Battery terminal for a bay of AAA cells in a toy. Two go in each toy, 200,000 a year, and one part should serve at both the plus and the minus end.

Use the cell's axis as datum, with y toward the bay's roof. The terminal slides in from the open side against the end wall, into a slot 0.5 mm deep between two plastic ribs. These begin at y -3.5, where they are 9.8 mm apart, and their draft brings them to 9.6 mm at the roof. The roof's underside is at y 5.5 and the roof is 1.3 mm thick; a window 4 mm wide, centred 1.5 mm to one side, leads through it. A wire 0.9 mm over its insulation is soldered on above, and the iron must not melt the roof.

At the plus end the cell's 3.7 mm button presses on the terminal. At the minus end a coil spring, 3.2 mm inside, is fixed to it. The force is 4 N, the current 0.44 A. It must stay put when cells are changed.

A flat plate in a slot is quickest to make and fit, so this is stamped from 0.3 mm steel strip and nickel plated against corrosion. It is 9.7 mm wide, an easy slide where the ribs begin. Over the last 3.4 mm of its way their draft nips it by up to 0.04 mm a side, so it takes a firm push home. One barb on each edge stands out 0.25 mm, which makes 10.2 mm across, so each bites about 0.2 mm into its rib and holds the plate.

A raised dimple, 0.7 mm high, does two jobs. Its 1.6 mm flat meets the plus button. Its 3.0 mm base fits inside the 3.2 mm coil, so the spring centres itself on the same part at the minus end.

The tag is 3.2 mm wide and set 1.5 mm off centre to pass the window. It reaches 6.5 mm above the ceiling, 5.2 mm clear of the roof, which keeps the solder joint away from the plastic. Its 1.5 mm hole takes the wire and also serves as the die's pilot.

CAD program (CadQuery, mm):

```python
"""AAA end contact."""

import cadquery as cq


class AAA:
    """IEC R03"""
    d, pitch, tag_h, tag_off = 10.3, 11, 6.5, 1.5


DOOR_T = 1.5
CONTACT_T, CONTACT_LOW, CONTACT_EDGE, DIMPLE_D, DIMPLE_H = 0.3, 3.4, 0.65, 1.6, 0.7
BARB, BARB_LENGTH, BARB_RISE = 0.25, 0.8, 1.5  # on both edges of each contact; they bite into the ribs beside it
TAG_W, TAG_HOLE = 3.2, 1.5  # the hole takes the wire, and the die's pilot


def cell_z(bay):
    return DOOR_T + 0.25 + bay.d / 2


def ceiling(bay):
    return DOOR_T + 0.6 + bay.d


def contact_outline(bay, poles):
    """Corners (x, y, radius) about the cells' axes; a single contact has a solder tag."""
    half, low, top = poles * bay.pitch / 2 - CONTACT_EDGE, CONTACT_LOW - cell_z(bay), ceiling(bay) - cell_z(bay)
    x0, x1 = bay.tag_off + TAG_W / 2, bay.tag_off - TAG_W / 2
    tag = [(x0, top, 0.3), (x0, top + bay.tag_h, 0.8), (x1, top + bay.tag_h, 0.8), (x1, top, 0.3)]
    barb = low + BARB_RISE
    edge = [(half, low, 0.5), (half, barb - BARB / 2, 0.1), (half + BARB, barb, 0.1), (half, barb + BARB_LENGTH, 0.1), (half, top, 0.8)]
    return [*edge, *(tag if poles == 1 else []), *((-x, y, radius) for x, y, radius in reversed(edge))]


def dimple_places(bay, poles):
    return [((k - (poles - 1) / 2) * bay.pitch, 0) for k in range(poles)]


def tag_hole(bay, poles=1):
    """A bridge has its pilot hole between the dimples."""
    return (bay.tag_off, ceiling(bay) - cell_z(bay) + bay.tag_h - TAG_W / 2) if poles == 1 else (0, 0)


bay = AAA
poles = 1

corners = contact_outline(bay, poles)
contact = (
    cq.Workplane("XY")
    .polyline([corner[:2] for corner in corners])
    .close()
    .moveTo(*tag_hole(bay, poles))
    .circle(TAG_HOLE / 2)
    .extrude(CONTACT_T)
)
for x, y, radius in corners:
    contact = contact.edges(cq.selectors.NearestToPointSelector((x, y, CONTACT_T / 2))).fillet(radius)

# the dimple's sides slope at 45 degrees
dimple = cq.Workplane(obj=cq.Solid.makeCone(DIMPLE_D / 2 + DIMPLE_H, DIMPLE_D / 2, DIMPLE_H))
for x, y in dimple_places(bay, poles):
    contact = contact.union(dimple.translate((x, y, CONTACT_T))).cut(dimple.translate((x, y, 0)))

result = contact
```
